Two of these uprights, 200 mm apart, carry a vacuum gripping fork below a lifting arm. Heights are from the floor with the arm parked.

Each post's centreline is vertical, from 1,098 to 1,780 mm. At the top it meets a member that rises forward at 35 degrees above level; at the foot, one that drops backward at 45 degrees. Both are square tube, 40 mm outside with 6 mm corners and 4 mm walls, and must join corner to corner.

The panel hangs about 1 m in front, so with the fork's own weight each post bends with up to 350 N m every time one is lifted, ten years long. The joined members also store vacuum at -80 kPa: air must pass from one to the next, and nothing may leak. 300 a year.

Air has to pass and the corners have to meet, so the post is the same 40 mm square tube as its neighbours, sawn from S355 with a mitre at each end.

Each mitre halves the turn between the members: 27.5 degrees at the top, where the line turns by 55, and 22.5 at the foot, where it turns by 45. Both cuts then match the neighbour's section, and one butt weld all round closes the joint while the bore stays open. The centreline measures 682 mm.

The wall is 4 mm. Bending is about 350 N m / 5,800 mm3 = 60 MPa; a 3 mm wall would raise it to some 75 MPa at welds that see every lift. There are no holes that could leak.

CAD program (CadQuery, mm):

```python
"""Ladder post, drawn lying along x: x = 0 is the foot of its centreline, 1,098 mm above the floor, +x is up and +y is forward."""

import math
import cadquery as cq

THIN_T = 8
LADDER_W, LADDER_H, LADDER_WALL, LADDER_R = 40, 40, 4, 6
BEAM_H = 60
FORK_Z = 910
BEAM_Y = 150
FORK_TOP = FORK_Z + BEAM_H / 2
BEND_Z = 1780
SLANT = 35
FOOT_ANGLE = 45
FOOT_Z = FORK_TOP + THIN_T
KNEE_Z = FOOT_Z + BEAM_Y * math.tan(math.radians(FOOT_ANGLE))

KNEE_MITRE, BEND_MITRE = (90 - FOOT_ANGLE) / 2, (90 - SLANT) / 2
length = BEND_Z - KNEE_Z
start = -KNEE_MITRE
end = -BEND_MITRE

bore = (
    cq.Workplane("YZ", origin=(-LADDER_W, 0, 0))
    .rect(LADDER_W - 2 * LADDER_WALL, LADDER_H - 2 * LADDER_WALL)
    .extrude(length + 2 * LADDER_W)
    .edges("|X")
    .fillet(LADDER_R - LADDER_WALL)
)
tube = (
    cq.Workplane("YZ", origin=(-LADDER_W, 0, 0))
    .rect(LADDER_W, LADDER_H)
    .extrude(length + 2 * LADDER_W)
    .edges("|X")
    .fillet(LADDER_R)
    .cut(bore)
)

# Side view between the two mitres, wider than the tube
start_run = LADDER_W * math.tan(math.radians(start))
end_run = LADDER_W * math.tan(math.radians(end))
mitred = (
    cq.Workplane("XY")
    .polyline([
        (-start_run, -LADDER_W),
        (length - end_run, -LADDER_W),
        (length + end_run, LADDER_W),
        (start_run, LADDER_W),
    ])
    .close()
    .extrude(LADDER_H, both=True)
)

result = tube.intersect(mitred)
```
